- Upper support for the two folding blades of a 762 mm drone propeller.
- Datum: the shaft's axis. The blade pivots stand 24 mm to each side of it.
- Each pivot is a steel sleeve, 10 mm outside and 6.1 mm inside, standing 7.7 mm above the hub. An M6 bolt with a 10 mm head clamps this piece onto its end with 6 kN.
- Each blade's round eye, 30 mm across and 6 mm thick, turns below, with an 18 mm wave washer pressing upward with 80 N.
- At 4,200 rpm each blade pulls outward with 2.2 kN, shared about equally between the sleeve's two ends.
- The hub below is 84 mm long and 38 mm wide, narrowing to its ends.
- Outdoors, with chemical spray. 8,000 a year.

The bolts decide the material. Each presses 6 kN onto the end of a sleeve, an area of about 49 mm², so the plate sees 123 MPa. A plastic would creep and the bolt would go slack; 6061-T6 holds it with more than half its yield in hand.

The shape is flat, so it is blanked and pierced in one stroke from 3 mm sheet, then tumbled and anodised.

Its outline follows the hub's, 1 mm inside it all round, which gives 82 x 36 mm. That covers the blades' eyes and gives the wave washers a full seat. The bolt holes are 6.1 mm, 48 mm apart. There is also a 16 mm hole in the middle. Beside it 20 x 3 mm of metal remains on the pull line, and 1.1 kN makes 18 MPa there.

CAD program (CadQuery, mm):

```python
"""Hub plate."""

import cadquery as cq

SHAFT_HEAD_D = 16
HUB_L = 84
HUB_W = 38
HUB_END = 26
HUB_PCD = 31
BLADE_PIVOT = 24
TOP_PLATE_T = 3
POST_BORE = 6.1


def hub_blank(thickness, inward=0, length=HUB_L):
    half = [(HUB_PCD / 2, -HUB_W / 2), (length / 2, 1 - HUB_END / 2), (length / 2, HUB_END / 2 - 1), (HUB_PCD / 2, HUB_W / 2)]
    outline = cq.Workplane("XY").polyline(half + [(-x, -y) for x, y in half]).close()
    if inward:
        outline = outline.offset2D(-inward)
    return outline.extrude(thickness).edges("|Z").fillet(12 - inward)


def make_hub_plate():
    return (
        hub_blank(TOP_PLATE_T, inward=1)
        .faces(">Z")
        .workplane(origin=(0, 0, 0))
        .pushPoints([(-BLADE_PIVOT, 0), (BLADE_PIVOT, 0)])
        .hole(POST_BORE)
        .faces(">Z")
        .workplane(origin=(0, 0, 0))
        .hole(SHAFT_HEAD_D)
    )


result = make_hub_plate()
```
